- One sheet of the wound core in a small brushless motor. Stacked sheets make a core 6 mm high.
- Inside: the core is bonded on a 6.8 mm tube with a flat 3.1 mm from the axis. The flat must line up all the teeth.
- Outside: magnets turn round it, with their faces 8.2 mm from the axis. The air gap should be 0.2 mm.
- Winding: nine coils of 0.3 mm wire, 13 turns each, one to a tooth. The wire enters from the rim, after the slots have been coated 0.15 mm thick.
- Twelve magnet poles at up to 40,700 rpm, so the field in the steel changes at about 4,070 Hz.
- 60,000 sheets a year, for 2,000 motors.

At 4,070 Hz eddy currents would heat thick steel, so the sheets are 0.2 mm thick and thirty make the core. Sixty thousand identical outlines a year justify a stamping die. The parts list names electrical steel M270-35A, a 0.35 mm grade; the order must name the 0.2 mm grade NO20 with bonding varnish instead.

The rim is 16 mm across, which leaves the 0.2 mm gap. The bore stands 0.02 mm off the tube and its flat for the bond line. On the tube alone each sheet, even if centred, could turn about 0.8° either way, which is 0.12 mm at the rim. So the sheets are first baked together on a mandrel that fits their bore and flat closely, which lines up the teeth.

Teeth are 1.7 mm wide. The ring behind them carries half a tooth's flux each way and needs 0.85 mm; it has about 1.1 mm. Shoes at the tooth ends spread the flux toward the magnets and keep the wire in.

The slot mouths are 1 mm wide. With the coating on both sides, 0.7 mm remains for the 0.3 mm wire. Slot corners have a 0.2 mm radius.

The model, in CadQuery:

```python
"""Lamination."""

import math
import cadquery as cq

SLOTS = 9
TUBE_D = 6.8
FLAT_AT = 3.1  # the tube's flat; the one in every sheet lines up the teeth on a mandrel, then keys the core to the tube
CORE_D = 16
SHEET_T = 0.2
YOKE_R, TOOTH_W, SHOE_R, SLOT_MOUTH, SLOT_R = 4.4, 1.7, 7.1, 1, 0.2
GLUE = 0.02  # bond line


def polar(radius, angle):
    return radius * math.cos(math.radians(angle)), radius * math.sin(math.radians(angle))


def slot_corners(coat=0):
    """One winding slot, between the tooth on +x and the next, with its mouth running out past the rim; bare, or inside a coat."""
    half = math.radians(180 / SLOTS)
    yoke, flank, shoe, lip = YOKE_R + coat, TOOTH_W / 2 + coat, SHOE_R - coat, SLOT_MOUTH / 2 - coat
    mouth = lambda r: (r * math.cos(half) + lip * math.sin(half), r * math.sin(half) - lip * math.cos(half))
    side = [(yoke, flank), (shoe, flank), mouth((shoe - lip * math.sin(half)) / math.cos(half)), mouth(CORE_D / 2 + 0.5)]
    other = [polar(math.hypot(x, y), 360 / SLOTS - math.degrees(math.atan2(y, x))) for x, y in reversed(side)]
    return [(yoke, yoke * math.tan(half)), *side, *other]


def core_bore():
    radius, flat = TUBE_D / 2 + GLUE, FLAT_AT + GLUE
    half_flat = math.sqrt(radius**2 - flat**2)
    return (
        cq.Workplane("XY")
        .moveTo(flat, -half_flat)
        .lineTo(flat, half_flat)
        .threePointArc((-radius, 0), (flat, -half_flat))
        .close()
        .extrude(SHEET_T)
    )


slot = cq.Workplane("XY").polyline(slot_corners()).close().extrude(SHEET_T).edges("|Z").fillet(SLOT_R)

sheet = cq.Workplane("XY").circle(CORE_D / 2).extrude(SHEET_T).cut(core_bore())
for k in range(SLOTS):
    sheet = sheet.cut(slot.rotate((0, 0, 0), (0, 0, 1), k * 360 / SLOTS))

result = sheet
```
